Twelve equal pads form the outer ring of the surface on which a lifting robot carries its pallet. Together they bear 1000 kg, and they must keep it from sliding when the robot brakes or turns it.

They lie on a flat, painted aluminium plate of 392 mm radius. Inside them, up to radius 262, are thinner pads, 2 mm thick, that surround the plate's screws; the load should rest on the outer ring and not on those. The tops may stand no more than 6 mm above the plate.

Pallets are rough wood or steel, sometimes oily, and a pad may have to carry several times its even share. Worn pads are replaced one at a time by a dealer's fitter. We use 6000 a year.

Grip on wood and steel, and some oil, point to nitrile rubber. A flat shape in these numbers is quickly cut from sheet on a steel-rule die.

Each pad is a 30 degree sector from radius 270 to 384. That stays 8 mm inside the plate's rim, where an edge could catch and peel, and 8 mm clear of the inner pads. The sides are set back so that neighbours stand 8 mm apart, and one pad can be prised off without hurting the next. The corners are rounded to 4 mm, again against peeling.

The area is about 18,600 mm². An even share of 818 N presses with only 0.04 MPa, and four times that is still under 0.2, so the rubber hardly sinks. At 5 mm thick it stands 3 mm above the inner pads and takes the load alone.

The model, in CadQuery:

```python
"""Outer pad."""

import math
import cadquery as cq


def polar(r, degrees):
    return r * math.cos(math.radians(degrees)), r * math.sin(math.radians(degrees))


OUTER_PAD = (270, 384, 12, 5, 8)


def pad(inner, outer, count, thickness, gap):
    turn = 360 / count
    # half the gap, as an angle at each radius
    a_inner = math.degrees(math.asin(gap / 2 / inner))
    a_outer = math.degrees(math.asin(gap / 2 / outer))
    return (
        cq.Workplane("XY")
        .moveTo(*polar(inner, a_inner))
        .lineTo(*polar(outer, a_outer))
        .threePointArc(polar(outer, turn / 2), polar(outer, turn - a_outer))
        .lineTo(*polar(inner, turn - a_inner))
        .threePointArc(polar(inner, turn / 2), polar(inner, a_inner))
        .close()
        .extrude(thickness)
        .edges("|Z")
        .fillet(4)
    )


result = pad(*OUTER_PAD)
```
